- Closes a window at the back of a robot's skirt and carries its charging and switching parts. Datum: the robot's upright axis and the floor.
- Skirt: 3 mm wall, outside radius 264 mm at 76 mm height, 249 mm at 158 mm. Window 116 mm wide between those heights, corners R10.
- Two charge bars, 90 x 11 x 4 mm, lie level at heights 92 and 113 mm. Their faces stand upright in one plane 270 mm behind the axis. M3 screws 34 mm each side of the middle; each lead's lug, 7 mm wide, is screwed to the middle of its bar from inside and reaches 8.8 mm to the robot's left.
- At 137 mm height: docking eye (16 mm barrel) in the middle, charge socket (8 mm barrel) 33 mm to the robot's left and rocker switch 33 mm to its right.
- The switch snaps into a 19.2 x 13 mm cutout; its rocker stands 5 mm high. The dock must not press it.
- Visible; 200 a year.

The skirt curves and leans, but the charge bars must meet the dock in one upright plane. So the panel is a shallow box whose flat face stands 266 mm behind the axis, with the 4 mm bars on it. On the middle line it stands 2 mm proud of the skirt at its lower edge and 17 mm at the upper.

It is moulded in ABS and painted, with 2.5 mm walls and 1 degree of draft on the box. The box clears the window by less than 1 mm. A flange follows the skirt's curve and reaches 9 mm past the window behind the wall, where it is bonded, so the panel needs no fixing screws.

The switch sits in a well 8 mm deep. Its rocker ends 3 mm under the face and 7 mm behind the charge bars, where a flat dock can't reach it.

Behind each bar an 18 x 9 mm window lets the lead's lug be screwed metal to metal, with no plastic in the joint to creep.

CAD program (build123d, mm):

```python
"""Service panel."""

import math
from functools import cache
from build123d import *

WALL = 3  # formed shells
SKIN = 2.5
COVE, TIGHT_COVE = 1.2, 0.7  # the moulded panel's inside corners, and those in which another piece's edge lies
GAP = 0.3  # between covers
BOND = 0.15  # glue line
CLEAR = {2.5: 2.9, 3: 3.4, 4: 4.5, 5: 5.5, 6: 6.6}  # ISO 273 clearance holes


def pair(x, *rest):
    """A point on the robot's left and its twin on the right."""
    return [(x, *rest), (-x, *rest)]


def both(half):
    """A symmetric outline from the corners of its +x half, listed upward."""
    return half + [(-x, *rest) for x, *rest in half[::-1]]


def spread(centres, pattern):
    """A hole pattern repeated at each centre."""
    return [(x + u, y + v) for x, y in centres for u, v in pattern]


SKIRT_R, SKIRT_Z, SKIRT_TOP = 267, 55, 268
SKIRT_ARC, SKIRT_ARC_Z = 1100, -80  # radius and centre height of its profile
SONAR_D = 16
SERVICE, SERVICE_Y = both([(58, 76, 10), (58, 158, 10)]), 266
CONTACT_Z = (92, 113)
CONTACT_HOLES = pair(34, 0)
SWITCH_WELL, SWITCH_SUNK = (30, 22), 8  # the rocker stays 3 under the panel's face
MAIN_SWITCH_AT, DOCK_EYE_AT, SOCKET_AT = [(x, SERVICE_Y - sunk, 137) for x, sunk in ((-33, SWITCH_SUNK), (0, 0), (33, 0))]
CUT, COMMON = Mode.SUBTRACT, Mode.INTERSECT


def block(x0, x1, y0, y1, z0, z1, mode=Mode.ADD):
    """A box between two corners."""
    with Locations(((x0 + x1) / 2, (y0 + y1) / 2, (z0 + z1) / 2)):
        return Box(abs(x1 - x0), abs(y1 - y0), abs(z1 - z0), mode=mode)


def bosses(d, points, start, end, plane=Plane.XY, mode=Mode.ADD):
    """Round bosses at points of a plane, between two heights above it."""
    with BuildSketch(plane.offset(start)) as circles:
        with Locations(*points):
            Circle(d / 2)
    return extrude(circles.sketch, end - start, mode=mode)


def holes(d, points, start, end, plane=Plane.XY):
    bosses(d, points, start, end, plane, CUT)


def pad(width, length, radius, start, end, points=((0, 0),), plane=Plane.XY, mode=Mode.ADD):
    """Rounded rectangular pads or pockets at points of a plane."""
    with BuildSketch(plane.offset(start)) as shape:
        with Locations(*points):
            RectangleRounded(width, length, radius)
    return extrude(shape.sketch, end - start, mode=mode)


def edges_on(shape, plane, height=0):
    """The edges that lie at a height above a plane."""
    return shape.edges().filter_by(lambda edge: all(abs(plane.to_local_coords(edge @ t).Z - height) < 0.01 for t in (0, 0.4, 1)))


def outline(corners, inset=0):
    """A sketch through corners (x, y) or (x, y, radius), drawn in by inset."""
    with BuildSketch() as shape:
        Polygon(*[corner[:2] for corner in corners], align=None)
        for x, y, *radius in corners:
            if any(radius):
                fillet(shape.vertices().sort_by_distance((x, y, 0))[0], *radius)
        if inset:
            offset(amount=-inset, kind=Kind.INTERSECTION)
    return shape.sketch


def prism(sketch, start, end, plane=Plane.XY, mode=Mode.ADD, draft=0):
    """A sketch laid on a plane and extruded between two heights, narrowing by its draft. Plane.XZ looks ahead, Plane.YZ to the left."""
    way = plane.z_dir * math.copysign(1, end - start)
    faces = [face if face.normal_at().dot(way) > 0 else -face for face in (plane.offset(start) * sketch).faces()]
    return extrude(faces, abs(end - start), dir=way, taper=draft, mode=mode)


def skirt_radius(z, inset=0):
    rise = lambda radius, height: math.sqrt(radius ** 2 - (height - SKIRT_ARC_Z) ** 2)
    return SKIRT_R - rise(SKIRT_ARC, SKIRT_Z) + rise(SKIRT_ARC - inset, z)


@cache
def skirt(inset=0, low=SKIRT_Z, high=SKIRT_TOP):
    """The skirt as one solid, inset under its skin."""
    with BuildPart() as part:
        with BuildSketch(Plane.XZ):
            with BuildLine():
                side = ThreePointArc(*[(skirt_radius(z, inset), z) for z in (low, (low + high) / 2, high)])
                Polyline(side @ 1, (0, high), (0, low), side @ 0)
            make_face()
        revolve(axis=Axis.Z)
    return part.part


@cache
def service_box(inset):
    with BuildPart() as part:
        prism(outline(SERVICE, GAP + inset), inset - 232, inset - SERVICE_Y, Plane.XZ, draft=1)
        fillet(part.faces().sort_by(Axis.Y)[-1].edges(), COVE + SKIN - inset)
        (x, y, z), (width, height) = MAIN_SWITCH_AT, SWITCH_WELL
        well = outline(both([(width / 2 + inset, side * (height / 2 + inset), 3 + inset) for side in (-1, 1)]))
        prism(Pos(x, z) * well, -SERVICE_Y, inset - y, Plane.XZ, CUT, 1)
        fillet(part.faces().sort_by(Axis.Y)[-1].inner_wires()[0].edges(), COVE)
        fillet(edges_on(part, Plane.XZ, inset - y), COVE)
    return part.part


@cache
def make_service_panel():
    """Carries the dock contacts, the dock eye, the charging socket and, in a well, the main switch. Each lead is screwed straight onto its contact through a window."""
    with BuildPart() as part:
        prism(outline(SERVICE, -9), -SKIRT_R, -200, Plane.XZ)
        add(skirt(WALL + BOND), mode=COMMON)
        add(service_box(0))
        fillet(part.edges(Select.NEW), TIGHT_COVE)
        add(skirt(WALL + SKIN), mode=CUT)
        add(service_box(SKIN), mode=CUT)
        face = Plane.XZ.offset(-SERVICE_Y)
        holes(CLEAR[3], spread([(0, z) for z in CONTACT_Z], CONTACT_HOLES), 0, SKIN, face)
        pad(18, 9, 4, 0, SKIN, [(2, z) for z in CONTACT_Z], face, CUT)
        holes(SONAR_D + 0.3, [DOCK_EYE_AT[::2]], 0, SKIN, face)
        holes(8.3, [SOCKET_AT[::2]], 0, SKIN, face)
        x, y, z = MAIN_SWITCH_AT
        block(x - 9.6, x + 9.6, y - SKIN, y, z - 6.5, z + 6.5, CUT)
    return part.part


result = make_service_panel()
```
